- Covers the finished ring coil of a transformer and keeps its live outer winding away from the seam of the plastic case.
- Coil as wound: 21 bore, 76 outside, 45.2 long, edges rounded to about 7.
- Case: saddles of Ø77.8 round the coil, and adhesive foam pads on both end faces that allow up to 47 of length.
- Datum: coil axis, with "up" towards the terminals. Two thin sleeved leads leave the rim at top, mid-length, within 5 mm of centre. The outer winding's turns stop short of them and leave a gap 38 wide at the rim.
- One 3 mm lead leaves each end face, 18.5 above the axis and 11.5 to the side, on opposite sides.
- 120 °C; 5,000 a year.

The wrap must insulate, bind the turns and give the pads a surface to stick to. Adhesive polyester tape, half-lapped by a taping head, does this on a closed ring.

It builds 0.4 mm on the rim, so the coil ends at 76.8 outside and is drawn 46 long. That leaves 0.5 mm of play all round in the saddles; a thicker build would use it up. Towards the bore the laps crowd. The length reaches about 46.9 at the inner edge of the end faces, still within 47, and the bore gets about 0.4 × 76 / 21 = 1.4 mm instead of the 0.4 drawn, but nothing has to pass there.

The tape is left open in three places. Its turns cross the rim from face to face, so the head cannot leave these openings by itself: it stops at the leads, and the tape is notched by hand before it is laid round them. A slot at the top of the rim, 22 wide and 6 long, passes both thin leads. It lies in the middle of the outer winding's gap, 8 mm from the live turns on either side. A 6 mm hole in each end face passes the 3 mm lead with its sleeve. The holes sit on opposite sides, as the leads do.

The part in FreeCAD (millimetres):

```python
"""Outer wrap. The coil's axis is z, with the origin at mid-length; +y is up, towards the terminals.

LEAD_Z and COIL_Z are heights in the case, of the 3 mm leads and of the coil's axis.
"""

import FreeCAD as App
import Part
from FreeCAD import Vector

LEAD_X = 11.5
LEAD_Z = 68.5
COIL_Z = 50
PRIMARY = (21, 76, 45.2, 7.3)
WRAP = (20.2, 76.8, 46, 7.7)
EXIT_D = 4
WRAP_SLIT, WRAP_HOLE = 22, 6  # where the leads leave the wrap


def coil_ring(bore, outside, length, corner):
    base = Vector(0, 0, -length / 2)
    ring = Part.makeCylinder(outside / 2, length, base).cut(Part.makeCylinder(bore / 2, length, base))
    rims = [e for e in ring.Edges if isinstance(e.Curve, Part.Circle)]
    return ring.makeFillet(corner, rims)


def coil_layer(outer, inner, gaps=()):
    """The room that one layer fills round the z axis, open on its outside at the given angles from +y."""
    layer = coil_ring(*outer).cut(coil_ring(*inner))
    for angle, width, length in gaps:
        depth = outer[1] / 2
        gap = Part.makeBox(width, depth, length, Vector(-width / 2, (inner[0] + inner[1]) / 4, -length / 2))
        corners = [e for e in gap.Edges if e.BoundBox.YLength > depth / 2]
        gap = gap.makeFillet(EXIT_D / 3, corners)
        layer = layer.cut(gap.rotated(Vector(0, 0, 0), Vector(0, 0, 1), angle))
    return layer


part = coil_layer(WRAP, PRIMARY, [(0, WRAP_SLIT, WRAP_HOLE)])
for side in (-1, 1):
    hole = Part.makeCylinder(
        WRAP_HOLE / 2, WRAP[2], Vector(side * LEAD_X, LEAD_Z - COIL_Z, 0), Vector(0, 0, side)
    )
    part = part.cut(hole)

result = part
Part.show(result)
```
